Behind each front corner of a delivery robot's bumper, a plunger switch must be held so that it feels the first millimetre or two of a touch. The holder fixes to the underside of a steel plate by two M4 screws, one 14 mm behind the other; measured from the front screw and that underside, the switch's axis runs level and forward, 23 mm down, and the shoulder of its M8 bush must lie 16 mm ahead, with the bush pointing forward through the holder, 15 mm long, and a nut 4 mm thick and 13 across flats on it. The bumper's inner face rests 44 mm ahead on that axis, but it rounds the corner and is only 39.8 mm ahead at 6.5 mm farther out; the bumper comes back 7.5 mm, and with that up to 2.5 mm to either side. Nothing may hang lower than 45 mm, and a stray knock of 200 N at the switch must not bend the holder; 4,000 a year, for dry indoor use.

An L of S235 sheet does this with one bend, laser cut and zinc plated, and needs no tool of its own.

The foot lies on the plate with both screws in line, so the bracket can't turn and shift the trip point. The web hangs down to 34 mm, 11 mm past the switch's axis, and has an 8.4 mm hole for the M8 bush. Its back face is 16 mm ahead of the front screw, where the switch's shoulder bears.

The sheet is 4 mm thick and 22 wide. A 200 N knock at the switch gives at most 200 × 23 / (22 × 4² / 6) = 78 MPa at the bend, a third of yield. Across the front screw's 4.5 mm hole, where 17.5 mm of width is left, it gives 200 × 23 / (17.5 × 4² / 6) = 99 MPa, 42% of yield.

In front of the web, bush and nut take 11 mm. On the axis the bumper's face stands 24 mm away and still 16 mm at the end of its travel. It comes nearest to the bush's outer edge, 4 mm off the axis, when the bumper is also pushed 2.5 mm sideways: 39.8 - 20 - 7.5 = 12.3 mm from the web. So it never strikes them, but it clears the bush by only about 1 mm. The bracket is symmetrical and serves either corner.

The part in CadQuery (millimetres):

```python
"""Switch bracket. It holds a bumper switch behind a corner; its middle is at x = 0. Forward is -y; the plate's underside is at z = 93, and the front screw at y = -234."""

import cadquery as cq

CHASSIS_Z = 93
STOUT_T = 4
BUMPER_PUSH_Z = 70
SWITCH_WEB_Y = -254
SWITCH_BRACKET_W = 22
SWITCH_SCREW_Y = (-234, -220)

back = SWITCH_SCREW_Y[1] + 7
bottom = BUMPER_PUSH_Z - 11
inner = (SWITCH_WEB_Y + STOUT_T, CHASSIS_Z - STOUT_T)

# The bent sheet, with an inside radius of one thickness
bracket = (
    cq.Workplane("YZ")
    .polyline([
        (back, CHASSIS_Z),
        (SWITCH_WEB_Y, CHASSIS_Z),
        (SWITCH_WEB_Y, bottom),
        (inner[0], bottom),
        inner,
        (back, inner[1]),
    ])
    .close()
    .extrude(SWITCH_BRACKET_W / 2, both=True)
    .edges(cq.selectors.NearestToPointSelector((0, *inner)))
    .fillet(STOUT_T)
    .edges(">Z and <Y")
    .fillet(2 * STOUT_T)
)

# The switch's hole in the web, and the screw holes in the plate
result = (
    bracket
    .copyWorkplane(cq.Workplane("XZ", origin=(0, SWITCH_WEB_Y, BUMPER_PUSH_Z)))
    .pushPoints([(0, 0)])
    .hole(8.4)
    .copyWorkplane(cq.Workplane("XY", origin=(0, 0, CHASSIS_Z)))
    .pushPoints([(0, y) for y in SWITCH_SCREW_Y])
    .hole(4.5)
)
```
